- This part holds one end of the pin on which a grab's hydraulic cylinder pivots, and locks that pin.
- Datum: the cylinder's centre plane, measured along the pin. The cylinder's bush flange ends at 30 mm and needs 1 mm of side play.
- The supporting cheek plate is 15 mm thick, from 66 to 81 mm.
- The pin is 35 mm in diameter and ends at 118 mm. Its 8.5 mm cross hole, for an M8 bolt, is at 97 mm.
- Between the cheeks the cylinder swings through 70° with its hoses. Outside the cheek there is free space for a spanner.
- Load: half of the cylinder's 62 kN push, repeated at every bite; a prised tine raises it by 27%.
- Outdoors, among scrap. 300 needed a year.

The cylinder is much narrower than the bay, so the pin needs support 35 mm inside the cheek, while the lock belongs outside where a spanner reaches. One long boss through the plate does both jobs.

Its 52 mm collar runs inward from the cheek to 31 mm, leaving the 1 mm of side play. The 48 mm spigot is 45 mm long, so it passes through the cheek and stands out 30 mm. The 8.5 mm cross hole lies there, 31 mm from the shoulder.

The section at the shoulder decides the wall. If the pin bears on the first 20 mm, 31 kN acts 25 mm from the cheek. On a 48 mm tube with a 35 mm bore that gives 100 MPa, or 127 MPa with a prised tine.

S355 bar suits the weld to the cheek. The boss is turned, bored and cross-drilled, and the 2 mm shoulder sets its depth for welding.

CAD program (CadQuery, mm):

```python
"""Base lock boss. z = 0 is the cheek's inner face, 66 mm from the cylinder's centre plane, and +z runs inward to the cylinder."""

import cadquery as cq

LEAD_IN = 1
CHEEK_T, CHEEK_IN = 15, 66
BASE_PIN_D = 35
ROD_PIN_D = 30
BASE_LOCK_Y = 97
LOCK_HOLE = 8.5
ROD_BOSS = dict(d=52, long=35, spigot_d=48, spigot=12, bore=ROD_PIN_D)
BASE_BOSS = dict(ROD_BOSS, spigot=CHEEK_T + 2, bore=BASE_PIN_D)
LONG_BOSS = dict(BASE_BOSS, spigot=45)


def turned(profile):
    """A solid of revolution about z from its (radius, z) corners."""
    return cq.Workplane("XZ").polyline(profile).close().revolve(360, (0, 0, 0), (0, 1, 0))


def bore_profile(bore, low, high):
    r = bore / 2
    return [(r + LEAD_IN, high), (r, high - LEAD_IN), (r, low + LEAD_IN), (r + LEAD_IN, low)]


def boss_outside(d, long, spigot_d, spigot, lead=LEAD_IN, **_):
    """The shoulder that bears on the plate is z = 0."""
    return [(spigot_d / 2 - lead, -spigot), (spigot_d / 2, lead - spigot), (spigot_d / 2, 0), (d / 2, 0), (d / 2, long - 2 * LEAD_IN), (d / 2 - 2 * LEAD_IN, long)]


BASE_LOCK_AT = CHEEK_IN - BASE_LOCK_Y
size = LONG_BOSS
lock_at = BASE_LOCK_AT

boss = turned(boss_outside(**size) + bore_profile(size["bore"], -size["spigot"], size["long"]))
lock_hole = cq.Workplane("YZ", origin=(0, 0, lock_at)).circle(LOCK_HOLE / 2).extrude(size["d"], both=True)

result = boss.cut(lock_hole)
```
